Three servos tilt and lift the swashplate of an unmanned helicopter, and each needs an arm that turns its rotation into the stroke of a push rod. The servo's shaft is 8 mm across with a flat 3 mm from its axis; it stands 7.8 mm proud of a 14 mm shoulder and has an M4 thread in its end, and it may turn 37 degrees each way. The rod must move at least 18.5 mm each way and pulls or pushes with up to 260 N through a ball joint with a 6 mm bore, which sits against the arm's outer face. The yearly need is 60, and the arm works outdoors from -20 to 45 °C.

A reach of 36 mm gives 36 x sin 37° = 21.7 mm of stroke, a little more than asked. A longer arm would only load the servo more: at 36 mm, 260 N is already 9.4 N m.

That torque passes through the shaft's small flat, which sets the material. Spread over half of the flat, it presses with about 340 MPa. 7075-T6 stands that; 6061 would yield.

The arm is cut from 8 mm plate. Wire erosion makes the outline and, from a drilled start hole, the D-shaped hole in one clamping, including the corners of the flat, which a milling cutter can't reach. The hole clears the shaft by only 0.03 mm a side. A laser strays by about 0.1 mm through such a plate, which would leave the arm loose or too tight, and its heat can leave fine cracks in 7075. At 8 mm the arm is 0.2 thicker than the shaft is long, so a washer under the end screw clamps it against the shoulder.

The outline tapers from a 9 mm radius at the shaft to 6 mm at the tip, as the bending moment does. The tip is tapped M6 right through for the ball joint's screw.

The model, in CadQuery:

```python
"""Servo horn."""

import math
import cadquery as cq

SERVO_ARM = 36


def sin(a):
    return math.sin(math.radians(a))


def cos(a):
    return math.cos(math.radians(a))


SPLINE_D, SPLINE_FLAT = 8, 3
reach, thick, d = SERVO_ARM, 8, 6  # reach, thickness, thread at the tip
lean = math.degrees(math.asin(3 / reach))

horn = (
    cq.Workplane("XY")
    .moveTo(9 * sin(lean), 9 * cos(lean))
    .threePointArc((-9, 0), (9 * sin(lean), -9 * cos(lean)))
    .lineTo(reach + 6 * sin(lean), -6 * cos(lean))
    .threePointArc((reach + 6, 0), (reach + 6 * sin(lean), 6 * cos(lean)))
    .close()
    .extrude(thick)
)

# spline bore with its flat
spline_r = SPLINE_D / 2 + 0.03
flat_y = SPLINE_FLAT + 0.03
flat_x = math.sqrt(spline_r**2 - flat_y**2)
spline = (
    cq.Workplane("XY")
    .moveTo(-flat_x, flat_y)
    .threePointArc((0, -spline_r), (flat_x, flat_y))
    .close()
    .extrude(thick)
)

# tapped through at the tip
tip_hole = cq.Workplane("XY").center(reach, 0).circle(d / 2).extrude(thick)

result = horn.cut(spline).cut(tip_hole)
```
